- Holds the fixed end of a hydraulic cylinder that raises a loader.
- Spans between two parallel frame ties, each 80 × 80 mm with a 3 mm wall. Their facing sides are 1,544 mm apart.
- Datum: one tie's facing side, at the tie's mid-height. The cylinder's pair of lugs is welded to the beam's front face, centred 90 mm from the datum and level with the tie's middle.
- Force: up to 38 kN of pull and 50 kN of push, nearly horizontal, square to the beam and along the ties.
- Hoses pass just below the ties.
- Indoors, with some oil about. 120 a year.

With 50 kN only 90 mm from one end, nearly all the force goes into the near tie, along its length. The beam is bent by about 50 × 0.09 × 1,454 / 1,544 = 4.2 kN m.

A square tube, 70 × 70 × 5 in S235, has a section modulus of about 24,000 mm³ with its rounded corners. That gives roughly 177 MPa against a yield of 235 MPa. A 60 × 60 × 4 tube would reach about 290 MPa and yield.

At 70 mm the tube leaves 5 mm of the tie's 80 mm side above and below for the weld. The tie's corners are rounded to about 6 mm, so its flat is only 68 mm high and these two welds lie on the rounding. The gap under the tube's edge is about 0.1 mm there, which a fillet weld closes. The lugs get a broad flat face. The piece is one length of 1,544 mm with square sawn ends and no holes.

The model, in build123d:

```python
"""Anchor beam, along x. x = 0 is at its mid-length, so the datum on the tie's facing side is at x = -772; z = 0 is the ties' mid-height."""

from build123d import *

X = Vector(1, 0, 0)
Y = Vector(0, 1, 0)
CUT = Mode.SUBTRACT
ARM_PITCH = 812
ARM_X = [1064 + ARM_PITCH * i for i in range(6)]
BAY_X = [x + ARM_PITCH // 2 for x in ARM_X[:-1]]
BAR_X = BAY_X[::2]
POST_TUBE = (80, 80, 3)
ANCHOR_TUBE = (70, 70, 5)


def across(way, at=0):
    """The sketch plane square to an axis: (y, z) for X, (x, z) for Y, (x, y) for Z."""
    return Plane.YZ.offset(at) if way == X else Plane.XZ.offset(-at) if way == Y else Plane.XY.offset(at)


def outline(plane, corners):
    """A sketch through corners (u, v) or (u, v, radius)."""
    with BuildSketch(plane) as sketch:
        Polygon(*[c[:2] for c in corners], align=None)
        for u, v, radius in (c for c in corners if len(c) == 3):
            fillet(sketch.vertices().sort_by_distance((u, v, 0))[0], radius)
    return sketch.sketch


def prism(way, corners, start, end, mode=Mode.ADD):
    extrude(outline(across(way, start), corners), end - start, dir=way, mode=mode)


def oblong(u, v, radius):
    (u0, u1), (v0, v1) = [s if isinstance(s, tuple) else (-s / 2, s / 2) for s in (u, v)]
    return [(u0, v0, radius), (u1, v0, radius), (u1, v1, radius), (u0, v1, radius)]


def hollow_section(way, size, start, end):
    width, height, wall = size
    prism(way, oblong(width, height, 2 * wall), start, end)
    prism(way, oblong(width - 2 * wall, height - 2 * wall, wall), start, end, CUT)


half = (BAR_X[1] - BAR_X[0] - POST_TUBE[0]) / 2
with BuildPart() as p:
    hollow_section(X, ANCHOR_TUBE, -half, half)

result = p.part
```
